Please design the piece that ties the outer beam of a raised floor to the wall. Take the corner where the wall plane meets the plane of the beam's bolting face as datum; the two are square.

- Beam: 41 mm strut channel, 22 mm mouth, running along the wall with its centre line 30 mm out. One M10 bolt with a 30 mm washer, or one M12, goes into a channel nut there.
- Wall: one M10 anchor (20 mm washer) or M12 (24 mm washer). Its axis may end up at any height from 50 to 100 mm above the beam face, and the height is set after the anchor is in.
- Load: the beam pulls 200 N straight away from the wall, with both fasteners tight and the beam held from twisting. Keep a factor of 1.5 on yield.
- Limits: 140 mm up the wall and 200 g.

It stands indoors in cooling air for electronics, so no rust and no conductive whiskers. We need 20,000 a year, cheaply.

One bent angle does the job: a 120 mm leg on the wall and a 50 mm foot that rests on both channel lips.

The leg's slot is 13 × 70 mm, so an M12 anchor can sit anywhere from 46 to 104 mm and an M10 from 45 to 105 mm. The foot has a 14 mm hole, 30 mm from the wall.

With an M10 at the top, the moment is about 200 N × 103 mm / 2 = 10.3 N m. Beside the slot, 27 × 4 mm of steel has a modulus of 72 mm³, which gives 143 MPa. S235 mild steel yields at 235 MPa, a factor of 1.6. At 3 mm thick it would yield.

The volume pays for a progressive die fed with 40 mm strip. The bend's inside radius is one thickness, 4 mm. The 3 mm corners run out at 25 degrees, so a strip slightly off centre gets no step.

Hot-dip zinc goes on last and covers the cut edges; electroplated zinc could grow whiskers. The piece weighs about 178 g coated.

The model, in FreeCAD:

```python
"""Bracket. Angle with its back on the wall (x = 0) and its foot on the beam (z = 0)."""

import FreeCAD as App
import Part
from FreeCAD import Vector
from math import radians, tan

HEIGHT = 120
DEPTH = 50
WIDTH = 40  # lies on 41 mm strut channel
THICKNESS = 4
BEND_RADIUS = 4  # inside
CORNER_RADIUS = 3
RUN_OUT_ANGLE = 25  # each corner meets the strip's slit edge at a slant
RUN_OUT_LENGTH = 2.5  # from the end to where it meets that edge
HOLE_D = 14  # the usual strut-fitting hole: M10 (30 mm washer, ISO 7093) or M12 bolt into a channel nut
HOLE_FROM_TOE = 20
SLOT_WIDTH = 13  # ISO 273 fine for M12; wall anchor M10 or M12, or M8 only with a 24 mm washer (ISO 7093)
SLOT_LENGTH = 70  # overall: an M10 shank travels 60
SLOT_FROM_TOP = 10
RUN_OUT_DEPTH = RUN_OUT_LENGTH * tan(radians(RUN_OUT_ANGLE))
HOLE_X = HOLE_FROM_TOE - DEPTH
SLOT_Z = HEIGHT - SLOT_FROM_TOP - SLOT_LENGTH / 2


def edge_at(shape, point):
    """Edge whose middle is nearest to the point."""
    return min(shape.Edges, key=lambda edge: edge.CenterOfMass.distanceToPoint(point))


# Corners of the toe and the top: the run-out, then the radius
foot_outline = Part.makePolygon([
    Vector(0, -WIDTH / 2, 0),
    Vector(0, WIDTH / 2, 0),
    Vector(RUN_OUT_LENGTH - DEPTH, WIDTH / 2, 0),
    Vector(-DEPTH, WIDTH / 2 - RUN_OUT_DEPTH, 0),
    Vector(-DEPTH, RUN_OUT_DEPTH - WIDTH / 2, 0),
    Vector(RUN_OUT_LENGTH - DEPTH, -WIDTH / 2, 0),
    Vector(0, -WIDTH / 2, 0),
])
foot = Part.Face(foot_outline).extrude(Vector(0, 0, THICKNESS))
foot = foot.makeFillet(CORNER_RADIUS, [
    edge_at(foot, Vector(-DEPTH, WIDTH / 2 - RUN_OUT_DEPTH, THICKNESS / 2)),
    edge_at(foot, Vector(-DEPTH, RUN_OUT_DEPTH - WIDTH / 2, THICKNESS / 2)),
])
leg_outline = Part.makePolygon([
    Vector(0, -WIDTH / 2, 0),
    Vector(0, WIDTH / 2, 0),
    Vector(0, WIDTH / 2, HEIGHT - RUN_OUT_LENGTH),
    Vector(0, WIDTH / 2 - RUN_OUT_DEPTH, HEIGHT),
    Vector(0, RUN_OUT_DEPTH - WIDTH / 2, HEIGHT),
    Vector(0, -WIDTH / 2, HEIGHT - RUN_OUT_LENGTH),
    Vector(0, -WIDTH / 2, 0),
])
leg = Part.Face(leg_outline).extrude(Vector(-THICKNESS, 0, 0))
leg = leg.makeFillet(CORNER_RADIUS, [
    edge_at(leg, Vector(-THICKNESS / 2, WIDTH / 2 - RUN_OUT_DEPTH, HEIGHT)),
    edge_at(leg, Vector(-THICKNESS / 2, RUN_OUT_DEPTH - WIDTH / 2, HEIGHT)),
])

# Foot, leg and the bend between them
bracket = foot.fuse(leg).removeSplitter()
bracket = bracket.makeFillet(BEND_RADIUS, [edge_at(bracket, Vector(-THICKNESS, 0, THICKNESS))])
bracket = bracket.makeFillet(BEND_RADIUS + THICKNESS, [edge_at(bracket, Vector(0, 0, 0))])

# Hole for the beam bolt
bolt_hole = Part.makeCylinder(HOLE_D / 2, THICKNESS, Vector(HOLE_X, 0, 0))

# Slot for the wall anchor, which takes up the floor's height
slot_radius = SLOT_WIDTH / 2
slot_bottom = SLOT_Z - SLOT_LENGTH / 2
slot_top = SLOT_Z + SLOT_LENGTH / 2
p1 = Vector(0, -slot_radius, slot_bottom + slot_radius)
p2 = Vector(0, -slot_radius, slot_top - slot_radius)
p3 = Vector(0, slot_radius, slot_top - slot_radius)
p4 = Vector(0, slot_radius, slot_bottom + slot_radius)
slot_outline = Part.Wire([
    Part.LineSegment(p1, p2).toShape(),
    Part.Arc(p2, Vector(0, 0, slot_top), p3).toShape(),
    Part.LineSegment(p3, p4).toShape(),
    Part.Arc(p4, Vector(0, 0, slot_bottom), p1).toShape(),
])
anchor_slot = Part.Face(slot_outline).extrude(Vector(-THICKNESS, 0, 0))

result = bracket.cut(bolt_hole).cut(anchor_slot)
Part.show(result)
```
